- Job: hold one motor of a quadcopter. It is the first thing to break in a crash, so it must be a cheap spare that fits any corner.
- Datum: aircraft centre, x along the body, y across.
- Motor axis 110 mm out, at 50.3° to x. Two corners mirror the other two.
- Motor screws: two M3 on a 16 mm circle and two on a 19 mm circle, on crossing lines at 45° to the arm. The motor's shaft and its 6 mm clip end just above the mounting face.
- Clamped between two flat plates, whose edges lie near y = 19.3, by M3 screws at (5.3, 4.4) and (27, 15.3).
- The neighbouring arms lie beyond the planes x = 0 and y = 0.
- Load: 9.1 N upwards at the motor. Three 1.8 mm wires lie side by side on top.
- Outdoor use; 2,000 a year.

A spare for any corner means a flat, reversible piece. I rout it from 5 mm phenolic laminate, which is cheap and needs no tool. Turned over, it serves the mirrored corners. The 16 and 19 mm screw pairs then change places, so the motor holes are short radial slots that take either.

The beam is 10 mm wide. It leaves the plates 25 mm from the centre, so the lever is 85 mm and the stress 9.1 x 85 / 41.7 = 19 MPa. It would break at around 70 N, which is the price of the cheap sheet.

At the root an ear reaches sideways to the outer screw. The edges stop 0.03 mm short of both centre planes, so each arm butts on its neighbours and a knock is shared. The two root holes are a close 3.1 mm because they locate the arm. A 7 mm hole keeps the motor's shaft and clip free.

The part in build123d (millimetres):

```python
"""Arm. Origin at the frame's centre, x along the arm. Turned over, the same piece serves the other diagonal."""

import math
from build123d import *

WHEELBASE = 220
ARM_REACH = WHEELBASE / 2
ARM_ANGLE = 50.3  # from the long axis: a squashed X
ARM_W = 10
ARM_T = 5
M3_CLEAR = 3.2
M3_CLOSE = 3.1  # the close holes of the two screws that locate each arm
MID_POST = (27, 15.3)
ARM_BOLT = (5.3, 4.4)  # inner screw of each arm, in the frame's axes
ARM_GAP = 0.03  # from an arm's root to the middle planes: each root butts on both its neighbours
ARM_ROOT = [(22.5, 19.3, 1.5), (31, 19.3, 3.8), (31, 11.5, 3.5), (23.5, 9.5, 5), (18, ARM_GAP, 1), (4, ARM_GAP, 0.5), (ARM_GAP, 4, 0.5), (ARM_GAP, 8, 0.5)]  # in the frame's axes
ARM_TIP = [(-16.5, ARM_W / 2, 14), (-6, 12.4, 4), (0, 10.4, 4), (6, 12.8, 3.5), (10, 8.3, 6), (19.6, 0, 2.5)]  # about the motor axis
SHAFT_CLEAR = 7  # under the motor's clip
MOTOR_HOLES = (16, 19)  # M3 pairs, standard 16 x 19 pattern


def turned(point, degrees):
    c, s = math.cos(math.radians(degrees)), math.sin(math.radians(degrees))
    return (point[0] * c - point[1] * s, point[0] * s + point[1] * c, *point[2:])


def flipped(corners):
    return [(x, -y, r) for x, y, r in reversed(corners)]


def both_sides(half):
    """The whole outline from its +y half. Sharp points on the centre line only mark where the half ends."""
    return [c for c in half if c[1] or c[2]] + flipped([c for c in half if c[1]])


def outline(corners):
    """A face from corners (x, y, radius): straight lines and tangent arcs."""
    points, bends = [Vector(x, y) for x, y, _ in corners], []
    for k, (_, _, radius) in enumerate(corners):
        at = points[k]
        back, on = (points[k - 1] - at).normalized(), (points[(k + 1) % len(points)] - at).normalized()
        half = math.radians(back.get_angle(on)) / 2
        bends.append((at + back * (radius / math.tan(half)), at + (back + on).normalized() * (radius / math.sin(half) - radius), at + on * (radius / math.tan(half))) if radius else (at, at, at))
    with BuildSketch() as sketch:
        with BuildLine():
            for (start, middle, end), following in zip(bends, bends[1:] + bends[:1]):
                if start != end:
                    ThreePointArc(start, middle, end)
                if (following[0] - end).length > 1e-5:
                    Line(end, following[0])
        make_face()
    face = sketch.sketch.face()
    return face if face.normal_at().Z > 0 else -face


def motor_slots(width):
    """Four radial slots that take the 16 x 19 pattern either way round."""
    with BuildSketch() as slots:
        with PolarLocations(sum(MOTOR_HOLES) / 4, 4, 45):
            SlotCenterToCenter((MOTOR_HOLES[1] - MOTOR_HOLES[0]) / 2, width)
    return slots.sketch


tip = [(ARM_REACH + x, y, r) for x, y, r in ARM_TIP]
root = [turned(c, -ARM_ANGLE) for c in ARM_ROOT]
root[0], root[-1] = (root[0][0], -ARM_W / 2, root[0][2]), (root[-1][0], ARM_W / 2, root[-1][2])
with BuildPart() as arm:
    with BuildSketch():
        add(outline(root + both_sides(tip)))
        with Locations(*[turned(p, -ARM_ANGLE) for p in (ARM_BOLT, MID_POST)]):
            Circle(M3_CLOSE / 2, mode=Mode.SUBTRACT)
        with Locations((ARM_REACH, 0)):
            Circle(SHAFT_CLEAR / 2, mode=Mode.SUBTRACT)
        add(motor_slots(M3_CLEAR).moved(Pos(ARM_REACH, 0)), mode=Mode.SUBTRACT)
    extrude(amount=ARM_T / 2, both=True)

result = arm.part
```
